A drone's arms are locked open by a sprung pin, and the operator clamps and releases that pin with this hand knob. Heights are from the face that the lock's guide stands on, with the pin home.

- Guide: M14 x 1 external thread from 0 to 4.5 mm, then a plain neck of 12.5 mm up to 7 mm.
- Pin: a 6 mm stem that steps down to a 5 mm spigot at 8.5 mm. The spigot ends at 11.6 mm, where a screw holds a 7 mm washer.
- The knob turns freely on the spigot, pushes the pin in by the step and pulls it out by the washer.
- Three turns free it from the guide; after that it is simply pulled, against 11 N at most.
- It must be able to go 1.5 mm further in than home, to take up wear.
- Hand torque is 0.5 N m, with wet gloves. 1,600 a year.

Three turns at 1 mm pitch mean 3 mm of engaged thread. The guide's thread ends at 4.5 mm, so the knob's mouth has to stand at 1.5 mm. That same 1.5 mm is the spare travel before the mouth meets the face.

Inside, 5.4 mm is tapped M14 x 1, and a 13 mm bore clears the guide's neck. A 3 mm web closes the end, from 8.5 to 11.5 mm. Its inner face pushes on the pin's step, and its outer face leaves 0.1 mm under the washer, so the knob turns without turning the pin. The hole in the web is 5.2 mm.

Outside it is 18 mm across and 10 mm long, which leaves 2 mm round the thread. It is turned and knurled (the model leaves the knurl out) from 6061-T6 bar in two chuckings and anodised against the spray.

The part in FreeCAD (millimetres):

```python
"""Lock knob. It turns freely on the pin. Three turns clamp a latched arm; off its thread, it pulls the pin.

z runs outward from the axis of the arm's tube; the face that the guide stands on is at z = 38.
"""

import FreeCAD as App
import Part
from FreeCAD import Vector

TAKE_UP = 1.5
GUIDE_END = 45
KNOB_D = 18
KNOB_LONG = 10
KNOB_WEB = 3
KNOB_SPIGOT = 5
KNOB_THREAD = 14
KNOB_PITCH = 1
KNOB_TAPPED = 5.4


def revolved(points):
    """A turned solid from its half section, as radius and height."""
    corners = [Vector(r, 0, z) for r, z in points]
    face = Part.Face(Part.makePolygon(corners + corners[:1]))
    return face.revolve(Vector(0, 0, 0), Vector(0, 0, 1), 360)


KNOB_SEAT = GUIDE_END + TAKE_UP
KNOB_END = KNOB_SEAT + KNOB_WEB
KNOB_MOUTH = KNOB_END - KNOB_LONG
KNOB_OUTSIDE = [(KNOB_D / 2 - 0.5, KNOB_MOUTH), (KNOB_D / 2, KNOB_MOUTH + 0.5), (KNOB_D / 2, KNOB_END - 0.8), (KNOB_D / 2 - 0.8, KNOB_END)]
KNOB_CORE, KNOB_HOLE = KNOB_THREAD - KNOB_PITCH, KNOB_SPIGOT + 0.2

tapped = KNOB_MOUTH + KNOB_TAPPED

result = revolved([(KNOB_THREAD / 2, KNOB_MOUTH), *KNOB_OUTSIDE, (KNOB_HOLE / 2, KNOB_END), (KNOB_HOLE / 2, KNOB_SEAT), (KNOB_CORE / 2, KNOB_SEAT), (KNOB_CORE / 2, tapped), (KNOB_THREAD / 2, tapped)])
Part.show(result)
```
